This part forms the front legs and the back support of a folding chair, and everything else hangs on it; 200,000 are needed a year, for use indoors and out. Measured up the legs from the centres of the foot caps, it carries a brace at 164 mm (5 mm shanks, front to back), the rear legs' pivots at 339 and the seat's pivots at 503 (6 mm shanks, crosswise), and two 4.2 mm tapping screws from the front at 846; a backrest lies over its top, whose axis is at 948. The legs' axes are 213 mm either side of the middle, the caps fit 19.05 mm round ends that reach 2 mm below the caps' centres, and the rear legs swing inside, 397 mm over their outer faces. Open, it leans at 57° to the floor, each front foot takes up to 286 N upward, and the sitter's back pushes with 330 N square to the frame at 873.

One tube can be both legs and the back, so I bend a single inverted U with no welds. The caps fix the diameter at 19.05 mm; wall and grade are mine, and I take 1.2 mm in S355.

At the leg pivot the foot's push gives 286 × 185/277 = 191 MPa. At the seat pivot the back's push gives 165 × 370/277 = 220 MPa a leg. Yield is 355. The crosswise 6.5 mm pivot holes lie on the neutral axis of this bending and cost only 2% of the section.

The two top corners have a radius of 80 mm, a little over four diameters, which a CNC bender makes with one die. The brace holes are 5.3 mm. The screw holes are 3.3 mm and go through the front wall only, so that the screws form their thread in it. Piercing follows bending, and powder coat protects the steel outdoors.

The model, in CadQuery:

```python
"""Main frame."""

import cadquery as cq

SIDES = (-1, 1)
TUBE, TUBE_WALL = 19.05, 1.2  # 3/4 inch, 18 gauge
PIVOT_HOLE = 6.5
RIVET_HOLE = 5.3
SCREW_PILOT = 3.3
TUBE_END = 2
MAIN_X = 213
HOOP_Y = 948
HOOP_R = 80
BRACE_Y, LEG_PIVOT_Y, SEAT_PIVOT_Y, BACK_SCREW_Y = 164, 339, 503, 846

MAIN_PATH = (
    cq.Workplane("XY")
    .moveTo(MAIN_X, -TUBE_END)
    .lineTo(MAIN_X, HOOP_Y - HOOP_R)
    .tangentArcPoint((MAIN_X - HOOP_R, HOOP_Y), relative=False)
    .lineTo(-MAIN_X + HOOP_R, HOOP_Y)
    .tangentArcPoint((-MAIN_X, HOOP_Y - HOOP_R), relative=False)
    .lineTo(-MAIN_X, -TUBE_END)
)

frame = (
    cq.Workplane("XZ", origin=(MAIN_X, -TUBE_END, 0))
    .circle(TUBE / 2)
    .circle(TUBE / 2 - TUBE_WALL)
    .sweep(MAIN_PATH)
)

pivot_holes = (
    cq.Workplane("YZ")
    .pushPoints([(y, 0) for y in (LEG_PIVOT_Y, SEAT_PIVOT_Y)])
    .circle(PIVOT_HOLE / 2)
    .extrude(MAIN_X + TUBE, both=True)
)
rivet_holes = (
    cq.Workplane("XY")
    .pushPoints([(side * MAIN_X, BRACE_Y) for side in SIDES])
    .circle(RIVET_HOLE / 2)
    .extrude(TUBE, both=True)
)
screw_pilots = (
    cq.Workplane("XY")
    .pushPoints([(side * MAIN_X, BACK_SCREW_Y) for side in SIDES])
    .circle(SCREW_PILOT / 2)
    .extrude(TUBE)
)

result = frame.cut(pivot_holes).cut(rivet_holes).cut(screw_pilots)
```
